- Steadies the upper edge of a 57 × 3.2 mm polystyrene test card on a belt and presses it down.
- Datum: belt surface z = 0; card mid-plane x = 0; drum face y = 0, with the belt toward minus y. End rollers at y = -11 and -197.
- Optical heads below reach z = 52.
- Reader plate alongside: face at x = -7, up to z = 74.
- Bracket above: underside at z = 77, 2 mm thick, with a 5.1 mm hole at y = -44 and a 6.8 × 5.25 mm slot at y = -164.
- Two springs under these openings: 7.5 mm outside, 15 mm free, 0.58 N/mm. Each should press with 3 to 3.5 N on a card.
- Cards leave the drum up to 0.3 mm high. Returned cards may stand 20 mm out of it, and then move off toward plus x.
- Dry sliding, wiped with disinfectant; 1,000 a year.

Every card slides along this bar, so it is acetal, which runs dry against polystyrene. Milling suits its long groove and stepped mouth.

The bar is 197 mm long and 12 mm wide, and starts 2 mm from the drum. The groove is 3.8 mm wide, leaving the card 0.6 mm. Its roof rests at z = 56.2, so a 57 mm card lifts the bar by 0.8 mm. The springs are then 9.2 mm long and press with about 3.4 N each. The bar's top meets the bracket after 2 mm of lift.

Toward the drum, the roof rises 2 mm over the last 7 mm and takes in a card that sits high. The groove also flares sideways. Its last 23 mm are open toward plus x, so a card standing 20 mm out can leave with the drum.

Two 8 mm pockets seat the springs. Below each, a 5 mm hole takes a threaded insert for a shoulder screw, which hangs the bar from the bracket.

The part in build123d (millimetres):

```python
"""Card guide, in the machine's coordinates: the brief's datum lies at (-210, 481, 376). The carousel is the drum, and the front lies toward plus x."""

import math
from build123d import *

PX, PY, PZ = Vector(1, 0, 0), Vector(0, 1, 0), Vector(0, 0, 1)
NZ = -PZ
CUT = Mode.SUBTRACT
SHEET = 2
CARD_H = 57
CARD_TOP = 216
AXIS_X = -210
SLOT_R = 80
AXIS_Z = CARD_TOP + SLOT_R
DRUM_Y = 527
DRUM_L = 92
SLOT_W = 3.8
SEAT_Y = DRUM_Y - DRUM_L / 2  # a seated card's end
READER_Y = 377
BELT_TOP = AXIS_Z + SLOT_R
BELT_T = 1.4
ROLLER_D = 16
ROLLER_Z = BELT_TOP - BELT_T - ROLLER_D / 2
TOP_ROLLERS = [(READER_Y + dy, ROLLER_Z) for dy in (-93, -73, -53, 0, 53, 73, 93)]
GUIDE_Z, GUIDE_BAR_H, SHOULDER, GUIDE_SCREWS, GUIDE_GIVE = BELT_TOP + CARD_H - 4, 14, 12, (READER_Y - 60, READER_Y + 60), 2
GUIDE_LIFT = 0.8
GUIDE_END, GUIDE_RAMP = SEAT_Y - 2, (7, 2)  # length and rise of the lead-in toward the carousel
BRACKET_Z = GUIDE_Z + GUIDE_BAR_H + SHOULDER - SHEET


def aim(at, way, x_dir=None):
    """A place whose z axis points along way."""
    return Location(Plane(origin=at, z_dir=way, x_dir=x_dir))


def block(x0, x1, y0, y1, z0, z1, mode=Mode.ADD):
    with Locations(((x0 + x1) / 2, (y0 + y1) / 2, (z0 + z1) / 2)):
        Box(abs(x1 - x0), abs(y1 - y0), abs(z1 - z0), mode=mode)


def rod(at, way, d, length, mode=Mode.ADD):
    with Locations(aim(at, way)):
        Cylinder(d / 2, length, align=(Align.CENTER, Align.CENTER, Align.MIN), mode=mode)


def across(axis, at):
    """The sketch plane square to an axis: X draws in (y, z), Y in (x, z), Z in (x, y)."""
    return {"X": Plane.YZ.offset(at), "Y": Plane.XZ.offset(-at), "Z": Plane.XY.offset(at)}[axis]


def outline(corners, plane=Plane.XY):
    """A face through corners (u, v) or (u, v, radius)."""
    with BuildSketch() as sketch:
        Polygon(*[c[:2] for c in corners], align=None)
        for radius in {c[2] for c in corners if len(c) > 2}:
            fillet([v for v in sketch.vertices() if any(c[2:] == (radius,) and math.dist(c[:2], (v.X, v.Y)) < 1e-6 for c in corners)], radius)
    return plane * sketch.face()


def prism(axis, start, end, corners, mode=Mode.ADD):
    extrude(outline(corners, across(axis, start)), end - start, dir={"X": PX, "Y": PY, "Z": PZ}[axis], mode=mode)


def guide_ramp():
    """The wedge (y, z) that is cut from the groove's roof, so that a card lifts the guide as it leaves the carousel."""
    (run, rise), roof = GUIDE_RAMP, BELT_TOP + CARD_H - GUIDE_LIFT
    return [(GUIDE_END - run, roof), (GUIDE_END, roof), (GUIDE_END, roof + rise)]


ramped = True

y0, y1, half = TOP_ROLLERS[0][0] - 2, GUIDE_END, SLOT_W / 2
mouth = y1 - GUIDE_RAMP[0] - 1
with BuildPart() as guide:
    block(AXIS_X - 6, AXIS_X + 6, y0, y1, GUIDE_Z, BRACKET_Z - GUIDE_GIVE)  # it stops on the bracket
    for y in GUIDE_SCREWS:  # spring seats, with M4 heat-set inserts
        rod((AXIS_X, y, GUIDE_Z + GUIDE_BAR_H), PZ, 8, SHOULDER, CUT)
        rod((AXIS_X, y, GUIDE_Z + GUIDE_BAR_H), NZ, 5, 9, CUT)
    # flared, and open to the front where a card leaves with the carousel
    groove = [(-half, y0), (half, y0), (half, y1 - 29), (3.6, y1 - 23), (6, y1 - 23), (6, y1), (-6, y1), (-6, mouth), (-3.6, mouth), (-half, mouth - 8)]
    prism("Z", GUIDE_Z, BELT_TOP + CARD_H - GUIDE_LIFT, [(AXIS_X + dx, y) for dx, y in groove], CUT)
    if ramped:
        prism("X", AXIS_X - 6, AXIS_X + 6, guide_ramp(), CUT)

result = guide.part
```
